A camera housing over a greenhouse platform needs a closed back that also supports its roof. Heights count from the underside of a 5 mm floor, 342 mm wide, whose M2.5 screws come up at 60 and 154 mm on both sides of the middle, 2.5 mm in from the rear edge. Inside, two cameras with 35 mm lenses sit 125 mm to each side at a height of 49 mm. One folded sheet will cover top and sides, weighs under 0.3 kg, and is held to this piece by two M2.5 screws 200 mm apart on top; drips must run off it. Order quantity: 30 a year.

The wall's outline is also the roof's shape, so I make it a gable whose slopes shed water: 39 mm high at the sides, then sloping at about 50° to a flat top at 90 mm. The flat is 255 mm wide and gives the two roof screws a seat within 2.3° of square. The front wall, 125 mm ahead, has the same outline 5 mm higher, at 44 and 95 mm. Were both alike, the flat would lie level: on three quarters of the width drips would not run off, and water could stand round the screws. So the roof falls 5 mm to the rear, about 2.3°, away from the lenses. The sheet keeps its parallel folds and leans as a whole; its designer is asked to cut its sides 5 mm shorter at this wall than at the front one, so that they end level. Above the lenses, which reach 66.5 mm, there is ample room.

Its lower edge stands on the floor at 5 mm. Corners at the folds have a 2 mm radius, so the sheet can lie close.

I laser-cut it from 5 mm 6061-T6. The load is negligible; the thickness is there for the screws, as M2.5 threads in the edge keep 1.25 mm on each side. Four threads below and two above, each 6 mm deep, replace any brackets or folded flanges. Powder coating protects it in the damp.

The part in CadQuery (millimetres):

```python
"""Rear wall, laid flat: x along the wall, y up from the floor's underside, z toward the cameras."""

import cadquery as cq

PITCH = {2: 0.4, 2.5: 0.45, 3: 0.5, 4: 0.7, 5: 0.8, 6: 1, 8: 1.25}
HEAD_W = 342
HEAD_H = 90  # this and the sides are 5 lower than at the front wall, so that the roof falls to the rear
HEAD_SIDE = 39
HEAD_ROOF = 255
HEAD_T = 5
HOOD_R = 2
HOOD_SCREWS = 200
WALL_SCREWS = (-154, -60, 60, 154)


def tapped(part, face, points, m, depth):
    """Blind threads, with their tap drill three pitches deeper."""
    return (
        part.copyWorkplane(face)
        .pushPoints(points)
        .hole(m, depth)
        .pushPoints(points)
        .hole(m - PITCH[m], depth + 3 * PITCH[m])
    )


w, roof = HEAD_W / 2, HEAD_ROOF / 2
wall = (
    cq.Workplane("XY")
    .polyline([(-w, HEAD_T), (w, HEAD_T), (w, HEAD_SIDE), (roof, HEAD_H), (-roof, HEAD_H), (-w, HEAD_SIDE)])
    .close()
    .extrude(HEAD_T)
    .edges("|Z and (not <Y)")
    .fillet(HOOD_R)
)

underside = cq.Workplane("XZ", origin=(0, HEAD_T, HEAD_T / 2))
wall = tapped(wall, underside, [(x, 0) for x in WALL_SCREWS], 2.5, 6)

top = cq.Workplane("ZX", origin=(0, HEAD_H, HEAD_T / 2))
wall = tapped(wall, top, [(0, k * HOOD_SCREWS / 2) for k in (-1, 1)], 2.5, 6)

result = wall
```
